Each of two windings in series gives half of a 15 ohm braking resistor, within 10%, and takes half of a 444 kJ pulse in 12 s, every 240 s. Ambient is up to 40 °C.

It lies on two rows of ceramic saddles, whose bend centres are 43 in front of and behind the element's centre. The grooves are 2.5 wide, 3.5 apart, with their floor at a radius of 9.35. Steel end bands 6 wide sit on the rear row at heights ±156. The ends are welded to the bands' legs, whose outer faces are 11.3 from the mid-plane, between 9 and 37 behind the centre.

An earthed sheet, 2 thick and 60 wide, stands in the mid-plane; keep 8 mm from it, also when the wire is hot. In front, a guard leaves a radius of 13 round the bend centre. We wind 4,000 a year.

Between the end bands there is room for 87 turns. At 238 mm a turn, with its tails, that is 20.7 m. FeCrAl wire of 2.3 mm fits the grooves and gives 1.45 x 20.7/4.15 = 7.2 ohm.

The wire weighs 0.61 kg, so 222 kJ warms it by 222/(0.61 x 0.64) = 570 K. FeCrAl stands that on top of its running heat.

Hot wire gets longer, and a straight run might bow toward the earthed sheet. So every run is wound as an arch 2.3 high, over shims that are then drawn out. It leaves its saddle 6° outward, and further growth goes outward too.

At the bends the wire reaches a radius of 11.65, 1.35 inside the guard. Each end slopes gently across to its band's leg and lies along it for 12 mm, enough for a weld.

The model, in build123d:

```python
"""Resistor winding."""

from math import asin, cos, degrees, radians, sin, tan
from build123d import *

THICK = 1.5
WIRE, TURNS, PITCH, WRAP_R, SPAN = 2.3, 87, 3.5, 10.5, 86  # 20.7 m of FeCrAl, 7.2 ohm each
BELLY, TAIL_R, WELD_L = 6, 100, 12  # each run leaves its saddles 6 degrees outward
BAND_Z = 156
BAND_LEG = 34
CEMENT_BED = 0.15
JOGGLE = 2
SIDES = (-1, 1)
WRAP_X, WRAP_Y = WRAP_R * cos(radians(BELLY)), SPAN / 2 + WRAP_R * sin(radians(BELLY))  # where a run begins
LEAD_ANGLE = degrees(asin(PITCH / 4 / (WRAP_X + WRAP_Y * tan(radians(BELLY)))))  # slant of the grooves
CROWN_R = WRAP_R + WIRE / 2  # the wire lies flush in its groove
BAND_R = CROWN_R + CEMENT_BED
LEG_X = BAND_R + THICK - JOGGLE  # outer face of a band's leg


def winding_path():
    """Every run is an arch, wound over shims that are then drawn out, so hot wire grows away from the spine."""
    slant, rise = radians(LEAD_ANGLE), 2 * WRAP_X * sin(radians(LEAD_ANGLE))
    x, out = WRAP_X * cos(slant), tan(radians(BELLY))
    first = PITCH / 4 - TURNS * PITCH / 2
    corners = [Vector(s * (-1) ** i * x, -(-1) ** i * WRAP_Y, first + (i * PITCH + s * rise) / 2)
               for i in range(2 * TURNS - 1) for s in SIDES]
    tails = [Vector(s * out * cos(slant), 1, s * out * sin(slant)) for s in SIDES]
    with BuildLine() as path:
        heading = -tails[0]
        for a, b in zip(corners, corners[1:]):
            heading = TangentArc(a, b, tangent=heading) % 1
        for s, start, way in zip(SIDES, (corners[0], corners[-1]), tails):  # each end slopes away to a band's leg
            knee = start + way * ((LEG_X + WIRE / 2 - x) / abs(way.X))
            FilletPolyline(start, knee, (knee.X, SPAN / 2 - BAND_LEG + WELD_L, s * BAND_Z), radius=TAIL_R)
    return path.wire()


path = winding_path()
with BuildPart() as winding:
    with BuildSketch(Plane(path @ 0, z_dir=path % 0)):
        Circle(WIRE / 2)
    sweep(path=path)

result = winding.part
```
